- Carries a robot's control box, radio receiver, fuse holder and voltage converter over an open bay in its tail.
- Datum: x from the centre line, y rearward from the front axle.
- Below: a 20 mm steel floor with a bay 270 mm wide, from y 745 to 902. It offers M6 threads at x ±145, y 788 and 876.
- Units, on M4 × 10 screws through 4 mm ears: receiver (−55, 668 and 772); fuse (−92, 805 and 895); converter (−38, 808 and 892); control box (39 and 131, 710 and 880), whose flat underside covers x 20 to 150, y 675 to 915.
- Cable clips, M5 × 12: (−2.5, 795) and (−114.5, 775).
- Room: 330 mm wide, y 650 to 920.
- The units weigh under 2 kg; the converter gives off a few watts.
- Outdoors, with vibration. 30 a year.

Weight hardly matters here, since the units come to less than 2 kg. The threads settle the thickness. An M4 × 10 screw has 6 mm left after a 4 mm ear, so a 6 mm plate uses all of it, one and a half diameters, and the screw ends flush underneath. 

Aluminium 6061 spreads the converter's heat, and a powder coat keeps it from the wet steel. The plate is 308 × 256 mm. It rests on both sides of the bay and on 14 mm of floor behind it, and reaches 85 mm forward of the floor to carry the receiver and the control box's front screws.

Four countersunk M6 screws hold it down. The control box stands flat on the two at x 145, so their heads must lie flush and they go in before the box; at the other two, no heads stand up among the cables. The clip screws are longer than the plate is thick, but both come out over the open bay. The outline is laser cut; all threads are made in one jig.

CAD program (CadQuery, mm):

```python
"""Tail tray."""

import cadquery as cq

CLEAR = {3: 3.4, 4: 4.5, 5: 5.5, 6: 6.6, 8: 9, 10: 11, 12: 13.5, 16: 17.5}
SINK_D = 13.44  # countersink for ISO 10642 M6
TRAY_T, TRAY_W, TRAY_Y = 6, 308, (660, 916)
TRAY_SCREWS = [(s * 145, y) for s in (1, -1) for y in (788, 876)]
AXIS_CLIP_AT = (11, 795)
MAIN_CLIP_AT = (-130, 775)
MAIN_CLIP_OFF = 15.5
CLIP_OFF = 13.5
CONVERTER = dict(at=[(-38, 850)], size=(58, 70, 32), pitch=(0, 84), fins=5, posts=dict(plus=(-14, -23), output=(14, -23), minus=(-14, 23)))
FUSE = dict(at=[(-92, 850)], size=(36, 76, 36), pitch=(0, 90), posts=dict(line=(0, 24), load=(-9, -24), spur=(9, -24)))
RECEIVER = dict(at=[(-55, 720)], size=(116, 90, 48), pitch=(0, 104))
CONTROL_AT = (85, 795)
CONTROL_SCREW_PITCH = (92, 170)


def corners(w, h):
    return [(x * w / 2, y * h / 2) for x in (-1, 1) for y in (-1, 1)]


def unit_screws(unit, places=None):
    return [(x + s * unit["pitch"][0] / 2, y + s * unit["pitch"][1] / 2) for x, y in places or unit["at"] for s in (1, -1)]


CONTROL_SCREWS = corners(*CONTROL_SCREW_PITCH)
TRAY_UNIT_SCREWS = [p for unit in (RECEIVER, FUSE, CONVERTER) for p in unit_screws(unit)] + [(CONTROL_AT[0] + x, CONTROL_AT[1] + y) for x, y in CONTROL_SCREWS]
AXIS_CLIP_SCREW, MAIN_CLIP_SCREW = (AXIS_CLIP_AT[0] - CLIP_OFF, AXIS_CLIP_AT[1]), (MAIN_CLIP_AT[0] + MAIN_CLIP_OFF, MAIN_CLIP_AT[1])

tray = (
    cq.Workplane("XY", origin=(0, sum(TRAY_Y) / 2, 0))
    .rect(TRAY_W, TRAY_Y[1] - TRAY_Y[0])
    .extrude(TRAY_T)
    .edges("|Z")
    .fillet(5)
    .faces(">Z")
    .workplane(origin=(0, 0, 0))
    .pushPoints(TRAY_UNIT_SCREWS)
    .hole(4)
    .pushPoints([AXIS_CLIP_SCREW, MAIN_CLIP_SCREW])
    .hole(5)
    .pushPoints(TRAY_SCREWS)
    .cskHole(CLEAR[6], SINK_D, 90)
)

result = tray
```
